The battery of a small field robot slides crosswise into a dock. This piece carries the dock between the frame's tubes.

Datum: the dock's seat, in the battery's middle.
- Dock: four M4 threads from below, 24 mm apart fore and aft and 240 mm crosswise.
- Two 25 mm aluminium tubes run fore and aft, with axes 205.5 mm to each side and 22 mm below the seat. Each meets a slanting tube of the same height about 65 mm ahead.
- A 25 mm tube from the robot's nose ends square against this piece, on the centreline, 65 mm ahead and 22 mm below the seat.
- The electronics box reaches to 79 mm behind the datum.
- Load: 120 N at mid-width, which is the 4 kg battery with threefold bumps.
- Outdoors, in rain and mud.
- 300 a year.

The span is the problem: 411 mm between tube axes with 120 N in the middle. A flat 2.5 mm sheet 126 mm wide would sag by 15 mm. Two folded flanges cure that at almost no weight. The front one alone, 34 mm deep, has a section modulus of 482 mm³ and sees 12.3 N m / 482 mm³ = 26 MPa.

The front flange also gives the nose tube a face to weld to. That tube reaches 34.5 mm below the seat, so the flange backs nearly all of it. The rear flange ends at the height of the tubes' axes and is cut to their round shape, so it sits on them and locates the deck for welding. The front flange is notched to lie on the tubes' crowns where they meet.

Aluminium 5052-H32 folds at an inside radius of one thickness and welds well. The part is laser-cut, with four 4.5 mm holes for the dock, and folded twice.

The part in FreeCAD (millimetres):

```python
"""Deck. Carries the battery; its flanges are cut to lie on the tubes. Origin on its top, under the battery's middle."""

import FreeCAD as App
import Part
from FreeCAD import Vector
from math import sqrt

TUBE_D = 25
BEND_R = 63
TUBE_Z = 235
SIDE_Y = 331.5
RAIL_Y = SIDE_Y - 2 * BEND_R
DECK_X0, DECK_X1, DECK_Y, DECK_Z, DECK_T, DECK_DROP = 378, 504, 218, 257, 2.5, 34
CLEAR = {3: 3.4, 4: 4.5, 5: 5.5, 8: 8.5, 10: 10.5}  # clearance holes
BATTERY_X = 439
DOCK_SCREWS = (24, 240)


def grid(pitch, middle=(0, 0)):
    return sorted({(middle[0] + i * pitch[0] / 2, middle[1] + j * pitch[1] / 2) for i in (-1, 1) for j in (-1, 1)})


def polygon(points):
    return Part.Face(Part.makePolygon(points + points[:1]))


def fillet_bends(sheet, z, radius):
    """Round the two full-length edges at this height."""
    edges = [e for e in sheet.Edges if abs(e.CenterOfMass.z - z) < 1e-4 and abs(e.BoundBox.YLength - 2 * DECK_Y) < 1e-3
             and e.BoundBox.XLength < 1e-3]
    return sheet.makeFillet(radius, edges)


x0, x1, axis = DECK_X0 - BATTERY_X, DECK_X1 - BATTERY_X, TUBE_Z - DECK_Z
crown = axis + TUBE_D / 2

# The folded sheet, with an inside radius of one thickness
section = [(x0, axis), (x0, 0), (x1, 0), (x1, -DECK_DROP),
           (x1 - DECK_T, -DECK_DROP), (x1 - DECK_T, -DECK_T), (x0 + DECK_T, -DECK_T), (x0 + DECK_T, axis)]
deck = polygon([Vector(x, -DECK_Y, z) for x, z in section]).extrude(Vector(0, 2 * DECK_Y, 0))
deck = fillet_bends(deck, 0, 2 * DECK_T)
deck = fillet_bends(deck, -DECK_T, DECK_T)

cuts = []
for side in (1, -1):
    # Saddle on the tube, open towards the end of the deck
    r = TUBE_D / 2
    start = Vector(x0, side * (RAIL_Y - r), axis)
    middle = Vector(x0, side * (RAIL_Y - r / sqrt(2)), axis + r / sqrt(2))
    top = Vector(x0, side * RAIL_Y, crown)
    arc = Part.Arc(start, middle, top).toShape()
    rest = Part.makePolygon([
        top,
        Vector(x0, side * DECK_Y, crown),
        Vector(x0, side * DECK_Y, -DECK_DROP),
        Vector(x0, side * (RAIL_Y - r), -DECK_DROP),
        start,
    ])
    cuts.append(Part.Face(Part.Wire([arc] + rest.Edges)).extrude(Vector(-x0, 0, 0)))

    notch = [(189, -DECK_DROP), (189, axis + 4), (197, crown - 1), (202, crown), (DECK_Y, crown), (DECK_Y, -DECK_DROP)]
    cuts.append(polygon([Vector(0, side * y, z) for y, z in notch]).extrude(Vector(x1, 0, 0)))

for x, y in grid(DOCK_SCREWS):
    cuts.append(Part.makeCylinder(CLEAR[4] / 2, 4 * DECK_T, Vector(x, y, -2 * DECK_T)))

result = deck.cut(cuts).removeSplitter()
Part.show(result)
```
